The pressing arm of a bench bag sealer, 10,000 a year, dry room. Datum: hinge pin axis, x toward the nose, arm level.

- Pin: 10 mm, with flats at y ±23.5. It must turn with the arm, between bracket faces at y ±29.5.
- Lever: 30 mm wide, on the same pin. Its flat top at z 13 pushes up with 290 N at x 32.
- Pressure bar: 520 mm long, its upper part 16 mm wide up to z 11, on an M5 cross screw at its middle, x 303, z 0. It rises 5 mm, rocks until its rear end is 2° up or its front end 2.5° up, and needs side guidance near its ends.
- Two 9 mm springs, 6.8 mm inside, press on the bar from z 25 at x 148 and 458, up to 40 N each.
- Grip: seat at z 30, two 4.2 mm screws from below at x 588 and 624. Hand force 70 N at x 494.
- Stop: at 25° open, a level rubber face 14 mm below the axis, x −23 to −5.5; 1.1 kN.

The arm has to hold a bar, springs, lever and grip in one long, light piece. A channel open below does this: die-cast aluminium A380, 40 mm wide, with 3.5 mm walls and 2° of draft, so that the core draws straight down.

Everything inside is a rib or boss on that core. A rib at x 32 is the lever's seat. Tapered spigots, at most 6.2 mm thick, centre the springs. Forks 235 mm either side of the cross screw guide the bar with 0.3 mm of play per side at the top of their slots and, because of the draft, about 0.6 mm where the bar rests.

Both side walls are tapped for the cross screw, so tightening it does not draw them together onto the bar. The seat for its head is 11 mm across and goes in just past the inner face of the side wall, so the rib behind it is 14 mm thick. A 10 mm rib, 10.6 mm at the screw with its draft, would leave a slit 0.2 mm wide through the wall on each side.

The hubs widen to 58 mm, leaving 0.5 mm at each bracket face. Their rear wall is 7 mm thick, for an M4 set screw that bears on the pin's flat. The heel is solid and cut at 25°, so it lands flat on the stop. The pin bore is reamed in line; the outside is powder-coated.

The part in FreeCAD (millimetres):

```python
"""Arm."""

import FreeCAD as App
import Part
from FreeCAD import Vector
from math import cos, radians, sin, tan

OPEN = 25
WALL = 3.5
SEAT_Z = 147
BOSS = 10
RIB = 3
PIN_X = -303
PIN_Z = 172
PIN_D = 10
PIN_L = 70
BRACKET_T = 3
BRACKET_Y = 29.5
BUFFER_T = 8
HEEL_X = -14
HUB_PLAY = 0.5
HUB_WALL = 7
SET_SCREW_Y = 23.5
ARM_Y, ARM_DRAFT, ARM_UNDER, ARM_REAR_X, ARM_REAR_R, CROWN_R, HUB_R = 20, 2, -13, -24, 22, 12, 13.5
PEAK_X, PEAK_Z, NOSE_X, NOSE_L, NOSE_Z, NOSE_UNDER = 248, 36, 622, 50, 30, -1
HEEL = (PIN_Z - SEAT_Z - BRACKET_T - BUFFER_T + ARM_UNDER * cos(radians(OPEN))) / sin(radians(OPEN))  # lands flat on the buffer
BAR_X, CROSS_SEAT_Y, CROSS_BORE, CROSS_RIB = -PIN_X, -16, 11, 14  # the rib backs the whole seat of the screw's head
GIVE = 5  # how far the bar rises in the arm at the cross screw
ROCK_REAR, ROCK_FRONT, GUIDE_X, GUIDE_PLAY, BAR_SPRING_X, BAR_SPRING_Z = 2, 2.5, 235, 0.3, 155, 25
LEVER_TOP = 13
LEVER_SEAT_X = 32
TROUGH_Y = 8
TROUGH_TOP = 11
HANDLE_SCREWS = (-34, 2)

PLANES = {"XZ": App.Rotation(Vector(1, 0, 0), 90), "YZ": App.Rotation(Vector(1, 1, 1), 120)}


def mirrored(half):
    """The corners (x, y, radius) of one side, followed by those of the other."""
    return half + [(-x, *rest) for x, *rest in reversed(half)]


def outline(corners):
    """A polygon through corners (x, y) or (x, y, radius), the first of them sharp."""
    points = [Vector(c[0], c[1], 0) for c in corners]
    edges, end = [], points[0]
    for i in range(1 - len(points), 1):
        corner = points[i]
        if len(corners[i]) == 3:
            radius = corners[i][2]
            back = (points[i - 1] - corner).normalize()
            ahead = (points[i + 1] - corner).normalize()
            half = back.getAngle(ahead) / 2
            start = corner + back * (radius / tan(half))
            middle = corner + (back + ahead).normalize() * (radius / sin(half) - radius)
            stop = corner + ahead * (radius / tan(half))
            edges += [Part.LineSegment(end, start).toShape(), Part.Arc(start, middle, stop).toShape()]
            end = stop
        else:
            edges.append(Part.LineSegment(end, corner).toShape())
            end = corner
    return Part.Face(Part.Wire(edges))


def prism(plane, corners, length, x=0):
    """A section, given by its corners, drawn out to both sides of a plane through x."""
    rotation = PLANES[plane]
    normal = rotation.multVec(Vector(0, 0, 1))
    face = outline(corners)
    face.Placement = App.Placement(Vector(x, 0, 0) - normal * (length / 2), rotation)
    return face.extrude(normal * length)


def arm_form(w):
    """The arm's outside (w = 0) or the room in it (w = WALL), before its underside is cut back."""
    low, step = ARM_UNDER - w, NOSE_X - NOSE_L
    y = ARM_Y - w + w * tan(radians(ARM_DRAFT))
    side = [(w + ARM_REAR_X, low), (step + 2 * WALL, low), (step + 2 * WALL, NOSE_Z - 0.2 - w), (PEAK_X, PEAK_Z - w, 400),
            (w - ARM_REAR_R, ARM_REAR_R - 1 - w, ARM_REAR_R - w)]
    section = mirrored([(y, low), (y - 60 * tan(radians(ARM_DRAFT)), low + 60)])
    form = prism("XZ", side, 3 * ARM_Y).common(prism("YZ", section, 4 * NOSE_X))
    crown = [
        e for e in form.Edges
        if abs(e.CenterOfMass.y) > 1 and e.CenterOfMass.z > low + 1 and e.CenterOfMass.x < step
    ]
    form = form.makeFillet(CROWN_R - w, crown)

    top = NOSE_Z - w
    lean = (top - low) * tan(radians(ARM_DRAFT))
    nose_side = [(step + w, low), (NOSE_X, low), (NOSE_X, top), (step + w + lean, top)]
    nose = prism("XZ", nose_side, 3 * ARM_Y).common(prism("YZ", section, 4 * NOSE_X))
    tip = Part.makeCone(y, y - lean, top - low, Vector(NOSE_X, 0, low), Vector(0, 0, 1), 180)
    tip = tip.rotated(Vector(NOSE_X, 0, 0), Vector(0, 0, 1), -90)
    return form.fuse(nose.fuse(tip))


def below_arm():
    """All that lies under the arm's lower edge, which rises from the cross screw to the nose, and at the heel."""
    far = NOSE_X + 100
    rise = (NOSE_UNDER - ARM_UNDER) * (far - BAR_X) / (NOSE_X + ARM_Y - BAR_X)
    heel = [(-HEEL, ARM_UNDER), (-100, ARM_UNDER + (100 - HEEL) * tan(radians(OPEN)))]
    return prism("XZ", [(-100, -100), (far, -100), (far, ARM_UNDER + rise), (BAR_X, ARM_UNDER), *heel], 200)


def hub_form(w):
    lean, r = 30 * tan(radians(ARM_DRAFT)), HUB_R - w
    inner, outer = ARM_Y if w else CROWN_R, BRACKET_Y - HUB_PLAY - w
    section = [(inner, ARM_UNDER), (outer, ARM_UNDER), (outer - lean, ARM_UNDER + 30), (inner + lean, ARM_UNDER + 30)]
    rear = HUB_R - HUB_WALL if w else r  # a thick rear wall takes the set screw
    side = [(r + 0.5, ARM_UNDER), (r - 0.5, r, r - 1), (0.5 - rear, r, rear - 1), (-0.5 - rear, ARM_UNDER)]
    hub = prism("YZ", section, 40).common(prism("XZ", side, 2 * BRACKET_Y))
    return hub.fuse(hub.mirror(Vector(0, 0, 0), Vector(0, 1, 0)))


def arm_room():
    """The hollow in the arm, with a solid heel, seats for the lever and the springs, and a fork that guides each end of the bar."""
    forks = [(BAR_X + s * GUIDE_X, TROUGH_TOP / cos(a) + (GUIDE_X + RIB / 2) * tan(a)) for s, a in ((-1, radians(ROCK_REAR)), (1, radians(ROCK_FRONT)))]
    ribs = [(ARM_REAR_X, ARM_UNDER - WALL, 2 * (HEEL_X - ARM_REAR_X)), (-6, LEVER_TOP + 0.6, RIB), (LEVER_SEAT_X, LEVER_TOP, 5), (BAR_X, ARM_UNDER + 5, CROSS_RIB)]
    ribs += [(BAR_X + s * GUIDE_X / 3, TROUGH_TOP + 2 * GIVE, RIB) for s in (-1, 1)] + [(x, 0, RIB) for x, _ in forks]
    room = arm_form(WALL)
    for x, z, thick in ribs:
        section = mirrored([(thick / 2, z), (thick / 2 + 50 * tan(radians(ARM_DRAFT)), z + 50)])
        room = room.cut(prism("XZ", section, 2 * ARM_Y, x))
    for x, top in forks:
        y = TROUGH_Y + GUIDE_PLAY
        room = room.fuse(prism("YZ", mirrored([(y + top * tan(radians(ARM_DRAFT)), 0), (y, top)]), 3 * RIB, x))
    room = room.fuse(prism("YZ", mirrored([(ARM_Y - 8, ARM_UNDER), (ARM_Y - 9.6, PEAK_Z - WALL - 3, 6)]), 2 * BOSS, BAR_X))
    for x in (BAR_X - BAR_SPRING_X, BAR_X + BAR_SPRING_X):
        profile = [(0, -7), (2.5, -7), (3.1, 0), (BOSS / 2, 0), (BOSS / 2 + 10 * tan(radians(5)), 10), (0, 10), (0, -7)]
        section = Part.Face(Part.makePolygon([Vector(x + r, 0, BAR_SPRING_Z + z) for r, z in profile]))
        spring_seat = section.revolve(Vector(x, 0, 0), Vector(0, 0, 1), 360)
        room = room.cut(spring_seat)
    return room.fuse(hub_form(WALL))


def arm_outside():
    return arm_form(0).fuse(hub_form(0)).cut(below_arm())


pin = Part.makeCylinder(PIN_D / 2, PIN_L, Vector(0, -PIN_L / 2, 0), Vector(0, 1, 0))
cross_seat = Part.makeCylinder(CROSS_BORE / 2, 5, Vector(BAR_X, CROSS_SEAT_Y, 0), Vector(0, -1, 0))
cross_screw = Part.makeCylinder(5 / 2, 2 * ARM_Y, Vector(BAR_X, CROSS_SEAT_Y, 0), Vector(0, 1, 0))
set_screw = Part.makeCylinder(4 / 2, HUB_R + 1, Vector(0, SET_SCREW_Y, 0), Vector(-1, 0, 0))
handle_screws = [
    Part.makeCylinder(4.5 / 2, 3 * WALL, Vector(NOSE_X + x, 0, NOSE_Z - 1.5 * WALL))
    for x in HANDLE_SCREWS
]

arm = arm_outside().cut(arm_room())
arm = arm.cut(pin)
arm = arm.cut(cross_seat)
arm = arm.cut(cross_screw)  # both walls are tapped in line, so the screw doesn't draw them together
arm = arm.cut(set_screw)  # for the set screw that locks the pin
for screw in handle_screws:
    arm = arm.cut(screw)

result = arm.removeSplitter()
Part.show(result)
```
